A swinging support in a strap tensioner must be pressed down with at least 0.8 Nm when closed, so that its toothed wheel bites before the strap pulls, and it lifts 9 degrees against the same spring. Round the pivot there is an 18 mm hub with 6.5 mm of axial room; the frame offers a flat ledge 12.5 mm below the pivot's axis, reaching 18 mm behind it, and the support a rounded lump of about 6.3 mm radius, centred 20 mm in front of the axis and level with it, which has to be pushed downward. Dust and oil get in, and 4,000 are needed a year.

The room is a ring round the hub, so I choose a torsion spring coiled from 2.5 mm spring steel wire. About 1.1 turns stand 6.4 mm high and just fit the 6.5 mm.

The coil is 23 mm in mean diameter, 20.5 mm inside. On the closed support it is wound by 12 degrees, to 23 x 408 / 420 = 22.3 mm, and lifting winds it by 11 more, to 21.8 mm or 19.3 mm inside, so it does not lock on the 18 mm hub. So short a coil gives about 85 Nmm per degree, so the lift adds some 0.9 Nm to a closed torque that I estimate at 1 Nm, still to be tested. The model shows the spring in its free shape, with the hooked leg 18 degrees lower than the closed support would hold it round a centred coil; wound without that, it would press with 0 Nm there and miss the 0.8 Nm.

Not all 18 degrees count. Under load the coil rises by its play, (22.3 - 2.5 - 18) / 2 = 0.9 mm, and bears on the hub from below. The legs bear 16 and 20 mm from the axis, so this gives back 57.3 x (0.9 / 16 + 0.9 / 20) = 6 degrees, and 12 x 85 = 1020 Nmm remain. A leg only 12 degrees lower would leave 6 x 85 = 510 Nmm. As the support lifts, the tighter coil has less play, which adds 2 degrees to the 9.

Lifted, 23 x 85 = 1960 Nmm bends the wire to about 1280 MPa. I therefore choose the high-tensile grade SH of EN 10270-1, whose 1900 MPa leave 0.7 x 1900 = 1330 MPa for use.

The straight leg, 16 mm long, lies on the ledge. The other leg runs up and bends through 115 degrees at 7.5 mm radius, so it hooks over the lump and stays there as the support swings.

The model, in FreeCAD:

```python
"""Support spring, in its free shape, with the hooked leg 18 degrees lower for preload."""

import FreeCAD as App
import Part
from FreeCAD import Vector
from math import copysign, cos, radians, sin

MAIN_SPRING = (2.5, 11.5, 3.45, -1, -0.9, 16, 131, 7.5)
ARCH_R, ARCH_TURN, ARCH_TAIL = 7.5, 115, 1.5  # the support spring's leg hooks over a lump on the support


def polar(r, angle):
    return Vector(r * cos(radians(angle)), r * sin(radians(angle)), 0)


def coiling(spring):
    """Start angle and sweep of a torsion spring's coil about z; its turns are anticlockwise if positive."""
    _, _, _, turns, fixed, _, moving, _ = spring
    way = copysign(1, turns)
    start, end = fixed + way * 90, moving - way * 90
    return start, turns * 360 + (end - start + 180) % 360 - 180


def wire_path(spring):
    """From the tip of the fixed leg through the coil to the tip of the moving one."""
    _, coil, pitch, turns, fixed, fixed_l, moving, moving_l = spring
    (start, sweep_angle), arcs = coiling(spring), 12 * abs(turns)
    edges = [Part.makeLine(polar(coil, start) + polar(fixed_l, fixed), polar(coil, start))]

    def path_end():
        edge = edges[-1]
        return edge.valueAt(edge.LastParameter), edge.tangentAt(edge.LastParameter)

    def line(length):
        end, tangent = path_end()
        edges.append(Part.makeLine(end, end + tangent * length))

    def tangent_arc(point):
        end, tangent = path_end()
        chord = point - end
        cos_half_turn = tangent.dot(chord) / chord.Length
        middle = end + (tangent * chord.Length + chord) * (0.5 / (1 + cos_half_turn))
        edges.append(Part.Arc(end, middle, point).toShape())

    for k in range(1, arcs + 1):
        rise = Vector(0, 0, pitch * abs(sweep_angle) / 360 * min((k - 0.5) / (arcs - 1), 1))
        tangent_arc(polar(coil, start + sweep_angle * k / arcs) + rise)
    line(moving_l)
    arch_centre = path_end()[0] + polar(ARCH_R, moving + 90)
    tangent_arc(arch_centre + polar(ARCH_R, moving - 90 + ARCH_TURN))
    line(ARCH_TAIL)
    return Part.Wire(edges)


spring = MAIN_SPRING
_, coil, _, _, fixed, fixed_l, _, _ = spring
tip = polar(coil, coiling(spring)[0]) + polar(fixed_l, fixed)

path = wire_path(spring)
profile = Part.Wire([Part.makeCircle(spring[0] / 2, tip, polar(-1, fixed))])
result = path.makePipeShell([profile], True, False)
Part.show(result)
```
